This piece joins a toy gyroscope to its wheel carrier and lets it nod 18° each way. Heights are from its top face. Above sits the casing, on four 7.8 mm kit pegs on an 80 mm circle at 45°. Its gear boss, 15 × 18 mm with 2.6 mm corners and a key 2 mm wide and 1.2 mm proud on one 18 mm side, reaches down 7.5 mm. Inside it a pinion must meet a gear 13.3 mm across on the nod axis, 11.5 mm down. The carrier turns there on a headed 1.5 mm pin that grips at one end. Its round-ended pads are 4.6 mm wide and 21.2 mm apart outside, and its flanks slope 35° from upright, 3.1 mm from the axis. From 19.3 mm off the axis its legs swell to 24.4 mm across, and the cheeks must end short of them. A child may lean on top with 50 N. Make 50,000 a year for indoor play.

Four arms, a socket and two cheeks in one piece suit an ABS moulding, with a slide on each side for the pin holes. The arms are 10.2 mm wide and 10 mm thick, with kit holes at 40 and 30 mm from the centre.

The socket is 0.3 mm larger than the boss and copies its key, so the casing fits one way only. It opens downward so that the gears can meet.

The cheeks stand 21.6 mm apart, 0.2 mm clear of each pad. A shallow slot sinks the pin's head and leaves 2.2 mm of wall, of which the lead-in takes 0.2 mm: 25 N / (1.5 × 2) = 8.3 MPa on the hole. Only one hole grips the pin; the other is 0.1 mm larger than its shank.

Lining up three pieces for a 1.5 mm pin is awkward by hand. A saddle on each cheek rests over the carrier's pad with 0.35 mm of play and sets the yoke in line; cups inside the carrier hold the gear. Between the cheeks a skirt reaches 16 mm down; its inner edges, 11.2 mm from the middle, meet the flanks at 18°.

The model, in CadQuery:

```python
"""Yoke. Its top is z = 0."""

from math import cos, hypot, radians, sin, sqrt, tan
import cadquery as cq

DRAFT = 1
FINE_DRAFT = 0.6  # kit faces and cores
WALL = 1.3
BORE_DRAFT = 0.52
RUN = 0.2  # lead-in of the pin holes, and small allowances
SLIP = 0.1  # play of a captive part in its seat
LEAD_IN = 0.3
PITCH = 10
HOLE, HOLE_LEAD = 7.8, 0.25
COUNTERBORE = (8.4, 0.9)
ROD_WALL = 1.05
POCKET_DEPTH, POCKET_CORNER = 4.3, 0.35
PLUG_LENGTH = 4.5
POST_CIRCLE = 80
POST_ANGLE = 45
BOSS = (15, 18)
BOSS_CORNER = 2.6
KEY = (1.2, 2)  # on one side of the boss, so that the wheel unit goes on one way only
THIN = 1.05  # walls beside the arms' pockets
SMALL_PIN = 1.5
PIN_BOSS = 4.6
WHEELBASE, PIVOT_RISE, PIVOT_DROP = 35, 33.5, 11.5
FLANK = 35
CARRIER_R = 8
SWING = 18  # degrees each way
YOKE_BOX, YOKE_CORNER, ARM, ARM_BLEND, TROUGH = 29, 3.4, 10.2, 2.5, 6.2
SOCKET_PLAY = 0.3
CHEEK_IN, CHEEK_OUT, CHEEK_R, CHEEK_TAPER, CHEEK_CORNER, CHEEK_EDGE = 10.8, 14.2, 17.3, 12.5, 6, 2
SKIRT_DROP, NOTCH_CORNER = 16, 1.5
SLOT_W, SLOT_FLOOR, SLOT_WINDOW, SLOT_END, SLOT_BRIDGE = 6, 13, 4, 22, 2.8
SADDLE_T, SADDLE_PLAY = 1.3, 0.35  # sets the yoke in line for the pivot pin, and takes a blow for it
APEX = -PIVOT_RISE + WHEELBASE / 2 / tan(radians(FLANK))  # where the legs' middle lines meet
TONGUE_R = CARRIER_R + APEX * sin(radians(FLANK))
SKIRT_IN = ((SKIRT_DROP - PIVOT_DROP) * sin(radians(FLANK + SWING)) + TONGUE_R) / cos(radians(FLANK + SWING))


def lean(height, angle=FINE_DRAFT):
    return height * tan(radians(angle))


def turned(*points):
    """A solid of revolution about Z through (radius, z) points."""
    return cq.Workplane("XZ").polyline(points).close().revolve(360, (0, 0, 0), (0, 1, 0))


def seat(d, z0, z1, lead=LEAD_IN):
    """A parallel bore from its mouth at z0 to z1, with a lead-in."""
    way = 1 if z1 > z0 else -1
    return turned((0, z0), (d / 2 + lead, z0), (d / 2, z0 + way * lead), (d / 2, z1), (0, z1))


def socket_r(depth):
    """A kit socket narrows by its draft, and has its nominal size where the middle of a plug lies."""
    return HOLE / 2 - lean(depth - PLUG_LENGTH / 2, BORE_DRAFT)


def kit_socket(z0, z1):
    """A kit socket from its mouth at z0 to z1, with a counterbore for the peg's band."""
    way, step = 1 if z1 > z0 else -1, COUNTERBORE[1]
    return turned(
        (0, z0),
        (COUNTERBORE[0] / 2, z0),
        (COUNTERBORE[0] / 2 - lean(step, 3), z0 + way * step),
        (socket_r(step + HOLE_LEAD), z0 + way * (step + HOLE_LEAD)),
        (socket_r(abs(z1 - z0)), z1),
        (0, z1),
    )


def drafted(sketch, z0, z1, angle=FINE_DRAFT):
    """A sketch, laid at z0 and drawn to z1, narrowing by the draft."""
    return cq.Workplane("XY", origin=(0, 0, z0)).placeSketch(sketch).extrude(z1 - z0, taper=angle)


def pad(size, corner, at=(0, 0)):
    return cq.Sketch().push([at]).rect(*size).reset().vertices().fillet(corner)


def web_pockets():
    """The two three-cornered pockets between neighbouring holes."""
    return (
        cq.Sketch()
        .rect(PITCH * 0.7, PITCH - 2 * ROD_WALL)
        .push([(-PITCH / 2, 0), (PITCH / 2, 0)])
        .circle(PITCH / 2 + 0.01, mode="s")
        .reset()
        .vertices()
        .fillet(POCKET_CORNER)
    )


def at_posts(tool, r=POST_CIRCLE / 2):
    return (
        cq.Workplane("XY")
        .polarArray(r, POST_ANGLE, 360, 4)
        .eachpoint(lambda loc: tool.val().moved(loc))
        .combine()
    )


def ear(width, angle):
    return cq.Workplane("XY").slot2D(POST_CIRCLE + width, width, angle).extrude(-PITCH)


def boss(grow, z0, z1, angle=FINE_DRAFT):
    """The gear boss with its key; grown, the yoke's socket."""
    body = pad((BOSS[0] + 2 * grow, BOSS[1] + 2 * grow), BOSS_CORNER + grow)
    key = pad((2 * (KEY[0] + grow), KEY[1] + 2 * grow), POCKET_CORNER * 2 + grow, (BOSS[0] / 2, 0))
    return drafted(body, z0, z1, angle).union(drafted(key, z0, z1, angle))


def cheek_plane(way):
    return cq.Plane(origin=(0, 0, 0), xDir=(0, way, 0), normal=(way, 0, 0))


def saddle(way):
    r = PIN_BOSS / 2 + SADDLE_PLAY
    block = drafted(
        pad((2 * SADDLE_T, 2 * (r + WALL)), LEAD_IN, (way * CHEEK_IN, 0)), -TROUGH - WALL / 2, -PIVOT_DROP
    )
    across = cq.Workplane("YZ", origin=(0, 0, -PIVOT_DROP))
    groove = across.circle(r).extrude(YOKE_BOX, both=True)
    roof = (
        cq.Workplane("YZ", origin=(0, 0, -PIVOT_DROP))
        .polyline([(-r - LEAD_IN, 0), (r + LEAD_IN, 0), (0, r + LEAD_IN)])
        .close()
        .extrude(YOKE_BOX, both=True)
    )
    return block.cut(groove.union(roof))


def cheek_slot(way):
    """In a cheek's plane: a shallow slot, the window in its floor, and the pivot hole; the pin's knurl grips in the left one."""
    floor = SLOT_FLOOR
    top = -PIVOT_DROP - SLOT_BRIDGE - SLOT_WINDOW / 2
    slot = (
        cq.Workplane("XY", origin=(0, 0, floor))
        .moveTo(-SLOT_W / 2, -PITCH)
        .lineTo(-SLOT_W / 2, -SLOT_END)
        .threePointArc((0, -SLOT_END - SLOT_W / 2), (SLOT_W / 2, -SLOT_END))
        .lineTo(SLOT_W / 2, -PITCH)
        .close()
        .extrude(YOKE_BOX / 2 - floor)
    )
    window = (
        cq.Workplane("XY", origin=(0, (top - SLOT_END) / 2, floor))
        .slot2D(top + SLOT_END + SLOT_WINDOW, SLOT_WINDOW, 90)
        .extrude(CHEEK_IN - RUN - floor, taper=DRAFT)
    )
    hole = seat(SMALL_PIN + (SLIP if way > 0 else 0), floor, CHEEK_IN - RUN, RUN).translate((0, -PIVOT_DROP, 0))
    return slot.union(window).union(hole)


ceiling = -TROUGH - WALL
bottom, inner_hole = -PIVOT_DROP - CHEEK_R, POST_CIRCLE / 2 - PITCH
plan = (
    cq.Workplane("XY")
    .rect(YOKE_BOX, YOKE_BOX)
    .extrude(-PITCH)
    .union(ear(ARM, POST_ANGLE))
    .union(ear(ARM, -POST_ANGLE))
    .edges("|Z")
    .filter(lambda e: hypot(e.Center().x, e.Center().y) < YOKE_BOX)
    .fillet(ARM_BLEND)
    .faces(">Z")
    .wires()
)

# The arm's pocket lies between the box's rounded corner and the inner hole
half = ARM / 2 - THIN - RUN / 2
tip = YOKE_BOX / sqrt(2)
arm_pocket = (
    cq.Sketch()
    .polygon(
        [
            (tip - half, -half),
            (inner_hole, -half),
            (inner_hole, half),
            (tip - half, half),
            (tip, 0),
            (tip - half, -half),
        ]
    )
    .vertices(cq.selectors.BoxSelector((tip - 1, -1, -1), (tip + 1, 1, 1)))
    .fillet(YOKE_CORNER)
    .reset()
    .push([(inner_hole, 0)])
    .circle(HOLE / 2 + THIN, mode="s")
    .reset()
    .vertices("<Y or >Y")
    .fillet(POCKET_CORNER)
)

low = CHEEK_OUT - lean(2 * PITCH, CHEEK_TAPER)
side = (
    cq.Sketch()
    .push([(0, -PIVOT_DROP)])
    .circle(CHEEK_R)
    .reset()
    .polygon(
        [
            (-CHEEK_OUT, -PITCH),
            (-low, -3 * PITCH),
            (low, -3 * PITCH),
            (CHEEK_OUT, -PITCH),
            (-CHEEK_OUT, -PITCH),
        ],
        mode="i",
    )
    .vertices("<Y")
    .fillet(CHEEK_CORNER)
)
cheeks = (
    cq.Workplane("YZ")
    .placeSketch(side)
    .extrude(YOKE_BOX, both=True)
    .intersect(drafted(pad((2 * CHEEK_OUT, 2 * YOKE_BOX), 1), -PITCH, bottom - 1, DRAFT))
    .faces("<X or >X")
    .edges("not >Z")
    .fillet(CHEEK_EDGE)
)

yoke = plan.toPending().extrude(-PITCH, combine=False, taper=FINE_DRAFT)
yoke = cq.Workplane(obj=yoke.val()).union(cheeks)

# Room for the carrier; the skirt's inner edges stop its swing
skirt = SKIRT_IN + lean(-bottom - SKIRT_DROP)
room = 2 * CHEEK_IN + 2 * lean(CHEEK_R)
yoke = yoke.cut(drafted(pad((room, 2 * skirt), NOTCH_CORNER), bottom, ceiling))
yoke = yoke.cut(drafted(pad((room, 2 * YOKE_BOX), 1), bottom, -SKIRT_DROP))

# Trough and socket
yoke = (
    yoke.cut(drafted(pad((YOKE_BOX - 2 * WALL,) * 2, YOKE_CORNER - WALL), 0, -TROUGH, DRAFT))
    .union(boss(SOCKET_PLAY / 2 + WALL, -TROUGH, 0))
    .cut(boss(SOCKET_PLAY / 2, 0, ceiling))
    .cut(boss(SOCKET_PLAY / 2 + LEAD_IN, 0, -2 * LEAD_IN, 45))
)

# Arms
sockets = kit_socket(0, -PITCH / 2).union(kit_socket(-PITCH, -PITCH / 2))
for r in (POST_CIRCLE / 2, inner_hole):
    yoke = yoke.cut(at_posts(sockets, r))
for z0, z1 in ((0, -POCKET_DEPTH), (-PITCH, POCKET_DEPTH - PITCH)):
    yoke = yoke.cut(at_posts(drafted(web_pockets(), z0, z1), inner_hole + PITCH / 2))
    yoke = yoke.cut(at_posts(drafted(arm_pocket, z0, z1), 0))

# Slot, pivot hole and saddle in each cheek
for way in (1, -1):
    yoke = yoke.cut(cq.Workplane(obj=cheek_slot(way).val().moved(cheek_plane(way).location)))
    yoke = yoke.union(saddle(way))

result = yoke
```
